- Spaces a rod's bearing away from the crank lug that carries it, on a robot's levelling linkage.
- Datum: the outer face of the bearing's inner ring. The lug's machined face, 44.5 mm in diameter, is 21.5 mm away.
- A 17 mm pin runs through bearing, spacer and lug. An M10 screw in it clamps the stack with 30 kN.
- Only the inner ring stands still. It is 27 mm in outside diameter; everything round it swings with the rod, and the rod's eye stands 3.5 mm proud of the datum.
- In a crash the rod pulls sideways with 20 kN, 32 mm from the lug's face. The joint should stay as tight as it can.
- Two in a robot, 600 a year; indoors.

One end must be slim to miss the swinging parts; the other should be broad to resist tipping. So the sleeve is stepped, turned from C45 bar and faced to a length of 21.5 mm.

The nose is 22 mm in diameter and touches only the inner ring. It is 5 mm long, which carries the wide part 1.5 mm clear of the rod's eye. The bore's 0.5 mm lead-in leaves its end face 123 mm², which takes the 30 kN clamp at 244 MPa, and that is why it isn't plain mild steel.

Beyond the nose the sleeve widens from 32 to 40 mm over a cone. On a 40 mm foot the clamp resists tipping with 30 kN × 20 mm = 600 N m, close to the crash's 640; the pin in its bore takes the rest. A sleeve of 22 mm throughout would manage only 330. The 17.1 mm bore slides over the pin.

The model, in FreeCAD:

```python
"""Short sleeve."""

import FreeCAD as App
import Part
from FreeCAD import Vector

LEAD_IN = 0.5
ROD_PLANE = 118
CRANK_NEAR = 152
EYE_BEARING, EYE_INNER = (17, 40, 20), 21  # two-row roller bearing NUTR17 X, and its inner ring's width; a crash puts 20 kN in the rear rod
PIN_STEP = (22, 5)
SLEEVE = 40


def turned(*points):
    """A solid about Z through (diameter, z) points."""
    half = [Vector(d / 2, 0, z) for d, z in points]
    face = Part.Face(Part.makePolygon(half + half[:1]))
    return face.revolve(Vector(0, 0, 0), Vector(0, 0, 1), 360)


EYE_CLAMP = EYE_INNER / 2
SHORT_SLEEVE = CRANK_NEAR - 2 - ROD_PLANE - EYE_CLAMP
SLEEVE_BORE = EYE_BEARING[0] + 0.1


def sleeve_outside(length):
    return [(PIN_STEP[0], 0), (PIN_STEP[0], PIN_STEP[1]), (SLEEVE - 8, PIN_STEP[1]), (SLEEVE, PIN_STEP[1] + 4), (SLEEVE, length)]


length = SHORT_SLEEVE

result = turned((SLEEVE_BORE, LEAD_IN), (SLEEVE_BORE + 2 * LEAD_IN, 0), *sleeve_outside(length), (SLEEVE_BORE, length))
Part.show(result)
```
